In a small camera drone this piece bridges the battery and carries the flight board, whose motion sensor must not be shaken by propellers turning at 78 to 103 Hz; 100,000 are needed a year. With z from the ground, x aft and y sideways from the body's middle, it stands on screw posts at x -21 and 43.5, y ±14.3, z 14.5, between walls at y ±16.5; the battery, 22 mm wide and up to z 43, slides forward to x -12, where it pushes on a plug 5 mm long and 12 mm wide that hangs from the board to z 34.5, with four blades 2.5 mm apart that reach aft to x -8. The board's underside is at z 46.5, it is 0.8 mm thick with 3.3 mm holes at x -13 and 21, y ±12.9, on soft rings 1 mm thick, and a video board, 1 mm thick and 24 mm wide, stands with its front face at x -29.6 and its top at z 42.

A table on four tall legs sways easily, and here the legs are almost 30 mm high. I mould a tunnel in ABS instead: a 1.0 mm top, 0.3 mm above the battery, with side skirts that run down into four legs.

Two features resist the sway. Between the front legs stands a thin wall, which also backs the plug when the battery is pushed home. The battery has to pass at the rear, so there a hoop, 0.9 mm thick at the top and 1.5 mm at the feet, runs round the outside of the legs and over the top. The lowest frequency is to be tested.

Four bosses end at z 45.7 and squeeze the soft rings from 1.0 to 0.8 mm. A 3.1 mm spigot on each passes through the board and stops the screw, so every ring is squeezed alike. Two slotted ribs at the front hold the video board's upper edge. Windows in the top save weight and let leads through.

The part in CadQuery (millimetres):

```python
"""Deck. A wall between the front legs and a hoop round the rear ones stiffen it against sway, whose frequency must lie well above the rotors' speed and is still to be tested."""

import math
import cadquery as cq

WALL = 1.0
RIB = 0.9
RIB_DRAFT = 0.6
SHUT_OFF = 3.0
PLAY = 0.2
INSIDE_R, ROOT_R = 0.5, 0.3  # where walls meet; at the roots of ribs and bosses
SMALL_PILOT = 1.1
SMALL_CLEAR = 1.7
SMALL_BOSS = 3.2
SEAM_MID = 30
PACK_IN = -12
PACK_HALF = 11
PLUG = (5, 12)
BLADE_PITCH = 2.5
DECK_Z, DECK_ENDS, DECK_LEGS, LEG_HALF, DECK_FOOT, DECK_SCREW_Y, SKIRT, HOOP_TOP = 43.3, (-32, 49), (-21, 43.5), 3.7, 14.5, 14.3, 40, 46.2
BOARD = (74, 31, 0.8)
BOARD_Z = 46.5
BOARD_PAD = (6, 1)
BOARD_SPIGOT = 3.1
BOARD_SCREWS = [(x, s * 12.9) for x in (-13, 21) for s in (-1, 1)]
VIDEO_X, VIDEO, VIDEO_Z = -29.6, (1, 24, 29), 13
SIDES = (-1, 1)


def lean(height, angle):
    return abs(height) * math.tan(math.radians(angle))


def rib(x0, x1, y0, y1, root, tip, angle=RIB_DRAFT):
    """A block that has these sizes at its tip and grows toward its root."""
    g = lean(tip - root, angle)
    plane = cq.Plane(origin=((x0 + x1) / 2, (y0 + y1) / 2, root), xDir=(1, 0, 0), normal=(0, 0, tip - root))
    return cq.Workplane(plane).rect(abs(x1 - x0) + 2 * g, abs(y1 - y0) + 2 * g).extrude(abs(tip - root), taper=angle)


def post(x, y, d, root, tip, angle=RIB_DRAFT):
    """A boss or core pin of diameter d at its tip."""
    place, way = cq.Vector(x, y, root), cq.Vector(0, 0, math.copysign(1, tip - root))
    if not angle:
        return cq.Solid.makeCylinder(d / 2, abs(tip - root), place, way)
    return cq.Solid.makeCone(d / 2 + lean(tip - root, angle), d / 2, abs(tip - root), place, way)


def lengthwise(profile, x0, x1):
    """An end view (y, z) drawn through from x0 to x1."""
    return cq.Workplane("YZ", origin=(x0, 0, 0)).polyline(profile).close().extrude(x1 - x0)


def creases(body):
    """The edges at which the solid's faces meet in an inside corner: most of a small ring round such an edge lies in the solid."""
    solid = body.solids().val()
    turns = [math.radians(15 * i + 4) for i in range(24)]
    found = []
    for edge in body.edges().vals():
        plane = cq.Plane(origin=edge.positionAt(0.5), normal=edge.tangentAt(0.5))
        ring = [plane.toWorldCoords((0.03 * math.cos(a), 0.03 * math.sin(a), 0)) for a in turns]
        if sum(solid.isInside(p) for p in ring) > 0.62 * len(ring):
            found.append(edge)
    return found


def bay_section(inset):
    """Half the width of the battery's bay at the deck's feet and under its top; the inset runs outward."""
    top = PACK_HALF + 0.15 + inset
    return top + lean(DECK_Z - DECK_FOOT, RIB_DRAFT), top


def under_deck(reach=100):
    """All that lies below the deck's lower edge, seen from the side."""
    wide, (front, rear) = LEG_HALF + lean(DECK_Z - DECK_FOOT, SHUT_OFF), DECK_LEGS
    edge = [(front - wide, DECK_Z), (front - LEG_HALF, DECK_FOOT), (front + LEG_HALF, DECK_FOOT), (front + wide, SKIRT),
            (rear - wide, SKIRT), (rear - LEG_HALF, DECK_FOOT), (rear + LEG_HALF, DECK_FOOT), (rear + wide, DECK_Z)]
    profile = [(-reach, DECK_Z), *edge, (reach, DECK_Z), (reach, -reach), (-reach, -reach)]
    return cq.Workplane("XZ").polyline(profile).close().extrude(reach, both=True)


def bay(inset):
    low, high = bay_section(inset)
    return lengthwise([(-low, DECK_FOOT), (low, DECK_FOOT), (high, DECK_Z + inset), (-high, DECK_Z + inset)], DECK_ENDS[0] - 30, DECK_ENDS[1] + 30)


(low, high), (bay_low, bay_high), top = bay_section(WALL), bay_section(0), DECK_Z + WALL
foot, plug_back, hoop = DECK_SCREW_Y + SMALL_BOSS / 2 + 0.3, PACK_IN - PLUG[0] - 0.1, DECK_LEGS[1] + SMALL_BOSS / 2 + 0.5
half = [(high, top), (low, DECK_FOOT + WALL), (foot, DECK_FOOT + WALL), (foot, DECK_FOOT), (bay_low, DECK_FOOT), (bay_high, DECK_Z)]
wall_foot, wall_face = DECK_FOOT + 1.5, plug_back - lean(top - DECK_FOOT - 1.5, RIB_DRAFT)

# it also backs the battery plug
wall = rib(wall_face - 0.7, wall_face, 0.6 - high, high - 0.6, DECK_Z + 0.1, wall_foot)
wall = wall.cut(rib(plug_back - 3, plug_back + 3, -6, 6, DECK_FOOT, SEAM_MID, 6))

outside = rib(hoop, hoop + RIB, 0.8 - foot, foot - 0.8, DECK_FOOT + WALL / 2, HOOP_TOP)
for x, y in BOARD_SCREWS:
    outside = outside.union(post(x, y, BOARD_PAD[0] - 1, SKIRT - 2, BOARD_Z - 0.8 * BOARD_PAD[1]))
outside = outside.cut(bay(WALL / 4))

deck = lengthwise([*half, *((-y, z) for y, z in half[::-1])], *DECK_ENDS)
deck = (
    deck.edges("|X")
    .filter(lambda e: DECK_FOOT + 0.1 < e.Center().z < top - 0.1 and abs(e.Center().y) < foot - 0.1)
    .fillet(INSIDE_R)
)
deck = deck.edges("|X and >Z").fillet(INSIDE_R + WALL)
deck = deck.union(wall).union(outside)
deck = deck.newObject([e for e in creases(deck) if abs(e.Center().z - SKIRT + 2) > PLAY]).fillet(ROOT_R)

# each screw seats on a spigot through pad and board, and so squeezes the pad by 20%
for x, y in BOARD_SCREWS:
    deck = deck.union(post(x, y, BOARD_SPIGOT, top, BOARD_Z + BOARD[2]))
deck = deck.cut(under_deck())
for s in SIDES:
    deck = deck.union(rib(VIDEO_X - 1.1, VIDEO_X + VIDEO[0] + 1.1, s * 9, s * 10.2, DECK_Z, VIDEO_Z + VIDEO[2] - 1.5))

# windows save weight and pass the leads; the battery plug hangs in the stepped one
for x, length, width, r in ((-23.3, 7, 16, 2), (6.5, 22, 17, 3), (31.5, 22, 17, 3)):
    window = cq.Workplane(origin=(x, 0, DECK_Z)).box(length, width, WALL, centered=(True, True, False))
    deck = deck.cut(window.edges("|Z").fillet(r))
deck = deck.cut(
    cq.Workplane(origin=(plug_back + 1, 0, DECK_Z))
    .box(PLUG[0] + 3.6, 3 * BLADE_PITCH + 1.4, WALL, centered=(False, True, False))
)
deck = deck.cut(rib(plug_back, plug_back + PLUG[0] + 0.2, -PLUG[1] / 2 - 0.2, PLUG[1] / 2 + 0.2, DECK_Z - 1, top))

for x, y in BOARD_SCREWS:
    deck = deck.cut(post(x, y, SMALL_PILOT - 0.1, BOARD_Z + BOARD[2], SKIRT))
for x in DECK_LEGS:
    for s in SIDES:
        deck = deck.cut(post(x, s * DECK_SCREW_Y, SMALL_CLEAR, DECK_FOOT, DECK_FOOT + WALL, 0))
deck = deck.cut(rib(VIDEO_X - 0.1, VIDEO_X + VIDEO[0] + 0.1, -11, 11, SEAM_MID, VIDEO_Z + VIDEO[2] + 0.15, 0.1))

result = deck
```
